Two upright columns guide the sprung drive of a driverless truck; 240 are needed a year. Each stands on a spherical washer set over an oversize hole in a welded deck, held by an M16 screw from below. Its head, 344.5 mm higher, bears a spring cap and a stay, held by an M16 stud and nut that also draw the spring down against 2.4 kN. Two PTFE-lined bushes, 40 mm bore and 30 long, slide on it with their centres 31.5 and 318.5 mm above its foot, and travel 15 mm down and 10 up. Braking presses the lower bush sideways with 2.4 kN and the upper one with 0.9 the other way. Floor dust reaches it.

At the top of the travel the lower bush presses 41.5 mm above the foot. That bends the column with about 84 N m, or 14 MPa at 40 mm diameter, so sliding decides the rest.

I make it 39.8 mm across. The deck is only as true as its welding, which is more than play could make up for: the spherical washer and the oversize hole let the bushes square and space each column before it is tightened. The 0.2 mm of play then keeps two columns in one carrier from binding if they shift a little in tightening or the deck gives under load. C45 bright bar is sawn, faced at both ends, ground and hard chromed, which gives the lined bushes a smooth track that floor dust doesn't score.

Both ends are flat and square to sit on the washer and under the cap. Each has an M16 thread 31 mm deep: the stud goes in 28 mm and doesn't reach the bottom. The 1 mm chamfers lead the column into its bushes at assembly. There are no shoulders, so it can be ground from end to end.

The model, in build123d:

```python
"""Guide column. It stands on a ball seat over a wide hole, so that the carrier's bushes square and space it before it is tightened; the deck stays as welded."""

import math
from build123d import *

PITCH = {3: 0.5, 4: 0.7, 5: 0.8, 6: 1.0, 8: 1.25, 10: 1.5, 12: 1.75, 16: 2.0, 18: 1.0, 22: 1.0}
DECK_Z = 140
DECK_T = 12
DECK_TOP = DECK_Z + DECK_T
CASE_TOP = 300
GEAR_W = 20
SLEW_H = 27
SLEW_STEP = 6
PILOT = 3
SLEW_Z, SLEW_TOP = CASE_TOP + GEAR_W - PILOT, SLEW_H + SLEW_STEP
PLATE_Z = SLEW_Z + SLEW_TOP - PILOT
PLATE_T = 15
PLATE_TOP = PLATE_Z + PLATE_T
COLUMN_D = 40
COLUMN_PLAY = 0.2
BALL_SEAT_H = 8.5
SPRING_FITTED = 140
SHIM_T = 3
STUD_DEPTH = 28
SPRING_TOP = PLATE_TOP + SHIM_T + SPRING_FITTED
COLUMN_LENGTH = SPRING_TOP - DECK_TOP - BALL_SEAT_H


def outline(points, radius=0.0, grow=0.0):
    area = sum(a[0] * b[1] - b[0] * a[1] for a, b in zip(points, [*points[1:], points[0]]))
    with BuildSketch(mode=Mode.PRIVATE) as sketch:
        Polygon(*(points if area > 0 else points[::-1]), align=None)
        if radius:
            fillet(sketch.vertices(), radius)
        if grow:
            offset(amount=grow)
    return sketch.sketch


def boss(d, start, end, points=((0, 0),), on=Plane.XY, mode=Mode.ADD):
    with Locations(*(on.location * Pos(x, y, (start + end) / 2) for x, y in points)):
        Cylinder(d / 2, abs(end - start), mode=mode)


def bore(d, start, end, points=((0, 0),), on=Plane.XY):
    boss(d, start, end, points, on, Mode.SUBTRACT)


def tapped(d, start, end, points=((0, 0),), on=Plane.XY):
    """Blind threads, drilled three pitches deeper."""
    bore(d, start, end, points, on)
    bore(round(d - PITCH[d], 1), start, end + math.copysign(3 * PITCH[d], end - start), points, on)


def turned(*profile, on=Plane.XY, mode=Mode.ADD):
    """Revolves (diameter, height) points about the plane's normal."""
    revolve(on.location * (Plane.XZ * outline([(d / 2, z) for d, z in profile])), Axis(on.origin, on.z_dir), mode=mode)


def pin(d, length):
    """A chamfered pin from z = 0 up."""
    with BuildPart() as part:
        turned((0, 0), (d - 1.2, 0), (d, 1), (d, length - 1), (d - 1.2, length), (0, length))
    return part.part


with BuildPart() as part:
    add(pin(COLUMN_D - COLUMN_PLAY, COLUMN_LENGTH))
    tapped(16, 0, STUD_DEPTH + 3)
    tapped(16, COLUMN_LENGTH, COLUMN_LENGTH - STUD_DEPTH - 3)

result = part.part
```
